Four joints of a therapy arm each have an angle sensor at the end of their pin. One common holder fixes the sensor to the joint and carries a dust cap. Datum: the joint's flat face and the pin's axis.

- The pin's head stands up to 1.2 mm out of the face and has a cross slot 2 mm wide and 2 mm deep.
- Sensor: body 22 mm across; M10 × 0.75 bush, 6 mm long, with a nut 12 mm across flats and 2 mm thick; a 2 mm locating peg, 8.5 mm off axis. The shaft's shoulder is level with the bush's end, and a 2 mm blade goes on into the pin's slot. Keep at least 0.3 mm between shoulder and pin.
- Two M3 screws into the joint, 14 mm each side of the axis.
- Cap: a 35 mm bore that pushes on by hand, keeps dust out and needs no screws.
- 800 a year.

Height is fixed by the blade: 1.2 + 0.3 + 6 puts the sensor's face 7.5 mm above the joint. I turn a disc of that thickness from 6061, 34.9 mm across, and drill the off-centre holes in a jig. At 800 a year that is quick work on a bar lathe.

The sensor clamps on a web 3 mm thick, through a 10.1 mm hole. Below the web, a 20 mm recess gives the nut room and keeps it 1.3 mm off the turning pin. The sensor is nutted in before the disc goes on the joint, as nobody could reach the nut later. A 2 mm hole takes the peg, so the body can't creep round and shift the reading.

A groove round the rim holds an O-ring of 1 mm cord. The cap's bore squeezes it by a fifth, which both seals and grips. The M3 holes lie between recess and groove, with 1 mm of metal left behind the ring.

The model, in build123d:

```python
"""Sensor seat."""

import functools
from build123d import *

CLEARANCE = {3: 3.4, 4: 4.5, 5: 5.5, 6: 6.6, 8: 9}
LEAD = 0.4
SQUEEZE, GLAND_W = 0.2, 1.35  # of an O-ring's cord
SENSOR_BUSH = 6
SENSOR_GAP = 0.3
SENSOR_WEB = 3
SENSOR_HOLE = 10.1
SENSOR_PEG_D = 2
SENSOR_PEG_R = 8.5
SEAT_D = 35
SEAT_BOLT = 14
SEAT_RECESS = 20
SEAT_RING, SEAT_RING_Z = (33, 1), 3.5
PIN_HEAD_T = 1.2
SENSOR_Z = PIN_HEAD_T + SENSOR_GAP
SEAT_T = SENSOR_Z + SENSOR_BUSH
BELOW = (Align.CENTER, Align.CENTER, Align.MAX)


def lift(height):
    return Pos(0, 0, height)


SENSOR_PEG = Pos(0, SENSOR_PEG_R)


def outline(corners, plane=Plane.XY, inset=0):
    """A sketch through corners (u, v) or (u, v, radius)."""
    points = [corner[:2] for corner in corners]
    if sum(a[0] * b[1] - a[1] * b[0] for a, b in zip(points, points[1:] + points[:1])) < 0:
        points.reverse()
    with BuildSketch(plane) as sketch:
        Polygon(*points, align=None)
        for u, v, *radius in corners:
            if radius:
                fillet(sketch.vertices().sort_by_distance((u, v, 0))[0], radius[0])
        if inset:
            offset(amount=-inset)
    return sketch.sketch


def spun(*corners):
    """Revolves corners (diameter, z) or (diameter, z, radius) about Z."""
    revolve(outline([(d / 2, *rest) for d, *rest in corners], Plane.XZ), Axis.Z)


def drill(places, d, depth, lead=0):
    with Locations(*places):
        Cylinder(d / 2, depth, align=BELOW, mode=Mode.SUBTRACT)
        if lead:
            Cone(d / 2, d / 2 + lead, lead, align=BELOW, mode=Mode.SUBTRACT)


def seat_bolts(pod):
    return [pod * Pos(x, 0) for x in (-SEAT_BOLT, SEAT_BOLT)]


@functools.cache
def ring(outer, bore, length):
    with BuildPart() as part:
        spun((bore, 0), (outer, 0), (outer, length), (bore, length))
    return part.part


def ring_groove(bore, cord, z):
    """The groove in a spigot for the O-ring that grips a bore."""
    groove = ring(bore + 1, bore - 2 * (1 - SQUEEZE) * cord, GLAND_W * cord)
    with Locations(lift(z - GLAND_W * cord / 2)):
        add(groove, mode=Mode.SUBTRACT)


d, web = SEAT_D - 0.1, SEAT_T - SENSOR_WEB
with BuildPart() as part:
    spun((SEAT_RECESS, 0), (d, 0), (d, SEAT_T - LEAD), (d - 2 * LEAD, SEAT_T), (SENSOR_HOLE, SEAT_T), (SENSOR_HOLE, web), (SEAT_RECESS, web))
    ring_groove(SEAT_D, SEAT_RING[1], SEAT_RING_Z)
    drill([lift(SEAT_T) * SENSOR_PEG], SENSOR_PEG_D, SENSOR_WEB)
    drill(seat_bolts(lift(SEAT_T)), CLEARANCE[3], SEAT_T)

result = part.part
```
